This part turns the push of a wire into the bending of a knuckle on a powered hand exoskeleton. Take the knuckle hinge axis as datum. The wire's clamp turns on a 2 mm stud, 8 mm behind the axis and 18.5 mm above it, and the wire runs 2.4 mm off the face on which the clamp sits. The part stands on two 1.8 mm wire arches of the finger cage, 4.5 and 23.5 mm ahead, whose tops are centred 14 mm up; skin may touch them from below. A fixed wire ring lies under its rear end, 4.5 mm behind the axis and 14.7 mm high at the top. A stalled servo pushes with up to 43 N. The yearly need is two.

The load comes in behind the hinge and the support lies in front of it, so the part is a bar on two feet with a nose that reaches back. Laser-cut brass sheet holds the positions of hole and feet, and tinned brass solders to the copper arches.

Each foot has a slot that drops over its arch with 0.05 mm for solder all round. The feet end 0.5 mm above the underside of the wire, so they stay off the skin. The bar is 3.2 mm high and its underside is 17.5 mm up, which clears the fixed ring by 2.8 mm. The stud turns in a 2.1 mm hole in a 4.4 mm boss.

The wire's offset sets the thickness. At 1.5 mm it runs 3.2 mm from the plate's middle, so 43 N bends the bar sideways with 138 N·mm: 115 MPa. Sheet of 0.8 mm would see about 360 MPa.

The model, in FreeCAD:

```python
"""Long knuckle lever, drawn flat: x runs forward and y up from the hinge axis, z through the sheet."""

import math
import FreeCAD as App
import Part
from FreeCAD import Vector

STOUT = 1.8
SEAM = 0.05  # solder gap
FOOT = 4.5
ARCH_X = FOOT
JOURNAL_D = 2
JOURNAL_PLAY = 0.1
PLATE_BOSS = 4.4
PLATE_CORNER = 0.5
LEVER_T, LEVER_HOLE = 1.5, (-8, 18.5)  # knuckle lever; its hole, from the hinge
LEVER_WINDOW, LEVER_BAR, LEVER_SOLE = 3.5, 3.2, 0.4  # underside of its bar over the crown; its feet end this far below the crown, short of the skin
first = 28

crown, half, (nose, high) = 14, PLATE_BOSS / 2, LEVER_HOLE
sole, under, top = crown - LEVER_SOLE, crown + LEVER_WINDOW, crown + LEVER_WINDOW + LEVER_BAR
rear, front = ARCH_X, first - ARCH_X

# The boss runs round from the top of the bar to its underside
neck = nose + math.sqrt(half**2 - (high - under)**2)
points = [Vector(x, y, 0) for x, y in (
    (neck, under), (rear - half, under), (rear - half, sole), (rear + half, sole), (rear + half, under),
    (front - half, under), (front - half, sole), (front + half, sole), (front + half, under),
    (front - half, top), (nose, high + half))]
boss = Part.Arc(points[-1], Vector(nose - half, high, 0), points[0]).toShape()
outline = Part.Wire(Part.makePolygon(points).Edges + [boss])
lever = Part.Face(outline).extrude(Vector(0, 0, LEVER_T))

corners = [e for e in lever.Edges
           if abs(e.CenterOfMass.z - LEVER_T / 2) < 1e-4 and e.CenterOfMass.x > nose + half]
lever = lever.makeFillet(PLATE_CORNER, corners)

cuts = [Part.makeCylinder((JOURNAL_D + JOURNAL_PLAY) / 2, LEVER_T + 2, Vector(nose, high, -1))]

# Slots for the arches, round at the crown and open at the sole
r = STOUT / 2 + SEAM
for x in (rear, front):
    left, right = Vector(x - r, crown, -1), Vector(x + r, crown, -1)
    down = Vector(0, -2 * STOUT, 0)
    sides = Part.makePolygon([left, left + down, right + down, right])
    end = Part.Arc(right, Vector(x, crown + r, -1), left).toShape()
    slot = Part.Face(Part.Wire(sides.Edges + [end]))
    cuts.append(slot.extrude(Vector(0, 0, LEVER_T + 2)))

result = lever.cut(cuts).removeSplitter()
Part.show(result)
```
